At the end of a spraying boom, a rotary actuator turns the nozzle head. It needs a housing that carries it from the boom's end plate and shields it from rebounding concrete.

Positions are from the end plate's front face, along the boom.

- The actuator's body is 112 mm in diameter. It starts at 38 mm and is bolted at the far end, to a ring whose rear face is at 282.4 mm. The ring is 176 mm across.
- Its two oil ports are at 60 and 175 mm, and are served by 14 mm hoses from the boom's right side.
- Loads: about 0.9 kN m of bending and 0.7 kN m of torque.

We build 40 a year.

A round body that needs cover all round calls for a pipe. A 6-inch pipe in S355, 165.1 mm outside with a 6.35 mm wall, is sawn to 282.4 mm and welded between plate and ring. It leaves 20 mm round the actuator for the fittings in its ports, and still fits within the 176 mm ring with a step for the weld.

The loads hardly matter. The pipe's section modulus is about 121,000 mm³, so 0.9 kN m gives 7 MPa. That allows generous openings.

Two slots, 50 mm long and 28 mm wide, are centred at 60 and 175 mm over the ports. A 14 mm hose has 7 mm at each side, but a spanner can't swing in 28 mm. So each port takes a straight adapter, set with a socket less than 28 mm across, that brings the hose's nut outside the pipe and the 3 mm rubber over the slot, at least 30 mm from the actuator. The slots run along the pipe, have round ends and keep 65 mm of full wall between them. They are milled through the right wall only: two more on the left would serve no hose, and each would leave 50 by 28 mm open to rebound.

The gap round each adapter would let rebound in too, so a 3 mm rubber sheet covers each slot. It is 90 mm long and 70 mm wide, and laps 20 mm onto the wall all round. A hole in it fits closely round the adapter, and a slit from the hole to the lower edge lets it go on once the adapter is tight. Two steel band clamps round the pipe, one beyond each end of the slot, hold it down.

CAD program (CadQuery, mm):

```python
"""Wrist tube: z runs along the boom from the end plate's front face, and x points to the boom's left."""

import cadquery as cq

T13 = 12.7
T16 = 15.88
WRIST_D, WRIST_WALL, WRIST_X, ROLL_X = 165.1, 6.35, 1945 + T13, 2256  # 6-inch pipe
WRIST_L = ROLL_X - T16 - WRIST_X
WRIST_WINDOWS, WRIST_WINDOW = (60, 175), (50, 28)


def make_wrist_tube():
    tube = (
        cq.Workplane("XY")
        .circle(WRIST_D / 2)
        .circle(WRIST_D / 2 - WRIST_WALL)
        .extrude(WRIST_L)
    )
    windows = (
        cq.Workplane("YZ", origin=(-WRIST_D, 0, 0))
        .pushPoints([(0, z) for z in WRIST_WINDOWS])
        .slot2D(*WRIST_WINDOW, 90)
        .extrude(WRIST_D)
    )
    return tube.cut(windows)  # right wall only; rubber sheets close the gaps round the adapters


result = make_wrist_tube()
```
